- Top of a siphon's plunger: the hand pushes and lifts here, and the liquid turns from the riser into the hose.
- Datum: the riser tube's upper end, z = 0, up positive.
- Riser: copolyester, 10 mm outside, 7 mm bore; permanent, leak-tight joint.
- Hose: soft plasticised PVC, 8 mm bore, 11 mm outside, leaving horizontally. It is pushed on by hand and holds 1.2 bar.
- Collar below: rim 28 mm across, throat 19 mm, leading into an 18 mm barrel. The downstroke must end on this rim, with its top 10 to 30 mm above the tube's end. The hose must not touch the rim.
- Load: 30 N down on the crown.
- Passage at least 6 mm.
- Cold drinks, food contact; 50,000 a year.

Plasticiser from the hose cracks ABS, and PP takes no cement. Rigid PVC stands the one and takes the other, so the elbow is moulded in it.

The leg is 13 mm across and runs down into the 18 mm barrel with 2.5 mm to spare a side. Its socket is 12 mm deep, closing to 9.96 mm; 30 N over π × 10 × 12 mm² is 0.08 N/mm².

The 10.5 mm arm lands on the collar with its underside 15.75 mm above the tube's end. It reaches 37.5 mm from the leg's axis, so a hose pushed on by 16 mm ends 7.5 mm clear of the rim. A 7.8 mm nose enters the hose, and three crests of 9.6, 10.0 and 10.4 mm stretch it by a fifth or more.

The arm's passage tapers from 6.8 to 6.2 mm so that its core draws. The mould parts through both axes, which frees the barbs.

The model, in OpenSCAD:

```openscad
// Elbow; its origin is where the two axes meet, 21 mm above the riser tube's upper end.

$fn = 96;
EPS = 0.01;

DRAFT_ANGLE = 0.6;  // on the leg's bore, a side
DRAFT = tan(DRAFT_ANGLE);
SOCKET_GRIP = 0.02;  // a side: the cement socket closes on the tube at its floor
TUBE_D = 10;
ELBOW_D = 13;
ELBOW_LEG = 33;
ELBOW_ARM = 37.5;
ELBOW_CROWN = 5.4;
ELBOW_SOCKET = 12;
ELBOW_BORE = 9;
CROWN_WALL = 1.8;
STEM_D = 10.5;
BARB_PITCH = 5;
BARB_RAMP = 3;
ELBOW_BARBS = 3;
// under the hose
BARB_CREST = 9.6;
BARB_STEP = 0.4;
BARB_DEPTH = 0.4;
BARB_LAND = 0.5;
BARB_ROOT_R = 0.3;
NOSE_D = 7.8;
NOSE_L = 1.2;
// at the arm's mouth
PORT_D = 6.8;
PORT_DRAFT = tan(0.5);

// Wall of a drafted cement socket as [r, z], from its mouth to its floor.
function socket(tube_d, floor_z, mouth) =
    let (r = tube_d / 2 - SOCKET_GRIP)
    [[r + DRAFT * abs(mouth - floor_z), mouth], [r, floor_z]];

// Outline [r, x] of a hose barb that points along -x, from its nose to its last root.
function barb(tip, count) = [
    [NOSE_D / 2, tip],
    [BARB_CREST / 2 - BARB_DEPTH, tip + NOSE_L],
    for (k = [0 : count - 1])
        let (x = tip + (k + 1) * BARB_PITCH, crest = (BARB_CREST + k * BARB_STEP) / 2)
        each [[crest, x - BARB_LAND], [crest, x], [crest - BARB_DEPTH, x]]
];

// A drafted passage along x, from the arm's mouth to the origin.
module port() {
    rotate([0, -90, 0])
        cylinder(
            h = ELBOW_ARM + EPS,
            r1 = PORT_D / 2 - PORT_DRAFT * ELBOW_ARM,
            r2 = PORT_D / 2 + PORT_DRAFT * EPS
        );
}

// The tube's socket, and the domed passage above it.
module elbow_leg_bore() {
    floor_z = ELBOW_SOCKET - ELBOW_LEG;
    r = ELBOW_BORE / 2;
    top = ELBOW_CROWN - CROWN_WALL;
    rim = r + DRAFT * floor_z;
    // the dome is level at its top, on the axis
    half_angle = atan2(top, rim);
    dome_r = norm([rim, top]) / 2 / sin(half_angle);
    wall = socket(TUBE_D, floor_z, -ELBOW_LEG);
    steps = 24;

    rotate_extrude()
        polygon([
            [0, -ELBOW_LEG - EPS],
            [wall[0][0], -ELBOW_LEG - EPS],
            each wall,
            [r, floor_z],
            for (i = [steps : -1 : 0])
                let (a = 2 * half_angle * i / steps)
                [dome_r * sin(a), top - dome_r * (1 - cos(a))]
        ]);
}

module leg() {
    r = ELBOW_D / 2;
    crown_r = r - 0.5;
    steps = 24;

    rotate_extrude()
        polygon([
            [0, -ELBOW_LEG],
            [r, -ELBOW_LEG],
            for (i = [0 : steps])
                let (a = 90 * i / steps)
                [r - crown_r + crown_r * cos(a), ELBOW_CROWN - crown_r + crown_r * sin(a)],
            [0, ELBOW_CROWN]
        ]);
}

module arm() {
    tail = barb(-ELBOW_ARM, ELBOW_BARBS);

    rotate([0, 90, 0])
        rotate_extrude()
            intersection() {
                // rounds the roots behind the crests
                offset(r = -BARB_ROOT_R)
                    offset(delta = BARB_ROOT_R)
                        polygon([
                            [-1, -ELBOW_ARM],
                            each tail,
                            [STEM_D / 2, tail[len(tail) - 1][1] + BARB_RAMP],
                            [STEM_D / 2, 0],
                            [-1, 0]
                        ]);
                // keeps the half beside the axis
                translate([0, -ELBOW_ARM - 1])
                    square([STEM_D, ELBOW_ARM + 2]);
            }
}

difference() {
    union() {
        leg();
        arm();
    }
    elbow_leg_bore();
    port();
}
```
